**Background:** In a hand press for battery foil, the punch clears its die by 5 microns a side. This upright joins the base to the drive head and holds the punch's guide rail.

**Requirements** (mm; y rearward from the punch's axis, z up from the base's top)
- Base: flat up to y 96, open to screws from below.
- Bought rail, 20 wide, parallel to the punch's axis: back at y 60.5, z 21 to 155, M5 screws from the front at z 28, 88 and 148.
- Carriage on it: 44 wide, back at y 55.9, top at z 126.3 plus 1.5 overtravel.
- Head: rear face at y 40, with lands at x 11 to 32 on both sides, solid 8 deep at z 129 to 137 and 18 deep at z 165 to 189. Its set screws at x 29, z 148 and x 0, z 194 stay reachable from behind.
- Load: 2,600 N upwards on the punch, for 0.5 mm aluminium in 24 mm tools that clear by 0.03 a side; 300 N for foil.
- Mass: 1.5 kg at most.
- Electrode dust, alcohol wiping.
- 1,000 a year.

The punch's force acts 77 mm in front of the section's centre: 2,600 × 77 = 200 N·m. Across the screw and dowel holes at the foot the section modulus is about 8,300 mm³, so bending gives about 24 MPa. 6061-T6 carries that easily and weighs about 1 kg; steel would weigh 2.8 kg, over the limit. The 35 mm depth is for stiffness, because bending tilts the rail.

It is milled from bar, with rail groove and head pad cut in one set-up to keep them parallel. The groove is 20.04 wide and 1.5 deep, which leaves the carriage 3.1 mm. It runs on through the pad, so the top rail screw can be driven from the front. Its R7 corners begin where the rail ends.

The pad reaches 19 mm forward and starts at z 128, above the carriage. A width of 50 and a height of 189 leave the head's set screws reachable.

Four M8 threads underneath are 20 deep for aluminium. Four M6 screws from behind hold the head. Two dowels locate each joint. Anodising protects the wiped faces.

The part in FreeCAD (millimetres):

```python
"""Column.

The origin lies on the base's top, in the middle of the column's front face: y 0 here is y 59 from the punch's axis.
COLUMN_Y and HEAD_BACK count from the punch's axis, RAIL_Z, MOUNT_ZS and MOUNT_DOWEL_Z from the bench, 35 below the base's top.
"""

import FreeCAD as App
import Part
from FreeCAD import Vector

EDGE = 1.5  # chamfer of base, column and head
PITCH = {4: 0.7, 5: 0.8, 6: 1, 8: 1.25, 10: 1.5, 16: 1.5}  # M16 is a fine thread
CLEAR = {4: (4.5, 8.5), 5: (5.5, 10), 6: (6.6, 11), 8: (9, 15)}  # clearance hole, counterbore
BASE_H = 33
FEET_OUT = 2  # the base stands clear of the bench
BASE_TOP = FEET_OUT + BASE_H
RAIL_W = 20
RAIL_PITCH = 60
RAIL_Z = 123
COLUMN_W, COLUMN_T, COLUMN_H, COLUMN_Y = 50, 35, 189, 59
ARM_H = 61  # the pad that carries the head
SEAT_W, SEAT_DEPTH, SEAT_END, SEAT_R, RAIL_TAP = RAIL_W + 0.04, 1.5, 162, 7, 13  # the rail's groove
FOOT_ACROSS = 30
FOOT_ALONG = 18
FOOT_TAP = 20
DOWEL_D, DOWEL_L, DOWEL_IN = 6, 20, 14
DOWEL_TIGHT, DOWEL_SLIP = DOWEL_D - 0.02, DOWEL_D + 0.02
HEAD_BACK = 40
MOUNT_X = 17
MOUNT_ZS = (204.5, 216.5)
MOUNT_DOWEL_Z = 169
MOUNT_SINK = 7
ARM_T = COLUMN_Y - HEAD_BACK
FOOT_SCREWS = [(x * FOOT_ACROSS / 2, (COLUMN_T + y * FOOT_ALONG) / 2) for x in (-1, 1) for y in (-1, 1)]
FOOT_DOWELS = [(0, (COLUMN_T + y * FOOT_ALONG) / 2) for y in (-1, 1)]
MOUNT_SCREWS = [(x, z) for x in (-MOUNT_X, MOUNT_X) for z in MOUNT_ZS]
RAIL_SCREW_ZS = [RAIL_Z + i * RAIL_PITCH for i in (-1, 0, 1)]

# drilling directions
TO_BACK = Vector(0, 1, 0)
TO_FRONT = Vector(0, -1, 0)
UP = Vector(0, 0, 1)


def tapped(d, depth, point, direction):
    """A blind thread, drilled three pitches deeper."""
    thread = Part.makeCylinder(d / 2, depth, point, direction)
    drill = Part.makeCylinder(round(d - PITCH[d], 1) / 2, depth + 3 * PITCH[d], point, direction)
    return thread.fuse(drill)


def counterbored(d, depth, length, point, direction):
    hole = Part.makeCylinder(CLEAR[d][0] / 2, length, point, direction)
    sink = Part.makeCylinder(CLEAR[d][1] / 2, depth, point, direction)
    return hole.fuse(sink)


column = Part.makeBox(COLUMN_W, COLUMN_T, COLUMN_H, Vector(-COLUMN_W / 2, 0, 0))
arm = Part.makeBox(COLUMN_W, ARM_T, ARM_H, Vector(-COLUMN_W / 2, -ARM_T, COLUMN_H - ARM_H))
column = column.fuse(arm).removeSplitter()
column = column.makeChamfer(EDGE, [e for e in column.Edges if abs(e.CenterOfMass.y - COLUMN_T) < 1e-4])

seat = Part.makeBox(SEAT_W, ARM_T + SEAT_DEPTH, 2 * SEAT_END, Vector(-SEAT_W / 2, -ARM_T, -SEAT_END))
seat = seat.makeFillet(SEAT_R, [e for e in seat.Edges if e.BoundBox.YLength > 1])
column = column.cut(seat)

holes = [tapped(5, RAIL_TAP, Vector(0, SEAT_DEPTH, z - BASE_TOP), TO_BACK) for z in RAIL_SCREW_ZS]
holes += [
    counterbored(6, MOUNT_SINK, COLUMN_T + ARM_T + 1, Vector(x, COLUMN_T, z - BASE_TOP), TO_FRONT)
    for x, z in MOUNT_SCREWS
]
holes += [
    Part.makeCylinder(DOWEL_TIGHT / 2, DOWEL_IN + 2, Vector(x, -ARM_T, MOUNT_DOWEL_Z - BASE_TOP), TO_BACK)
    for x in (-MOUNT_X, MOUNT_X)
]
holes += [tapped(8, FOOT_TAP, Vector(x, y, 0), UP) for x, y in FOOT_SCREWS]
holes += [
    Part.makeCylinder(DOWEL_SLIP / 2, DOWEL_L - DOWEL_IN + 1, Vector(x, y, 0), UP)
    for x, y in FOOT_DOWELS
]
column = column.cut(holes).removeSplitter()

result = column
Part.show(result)
```
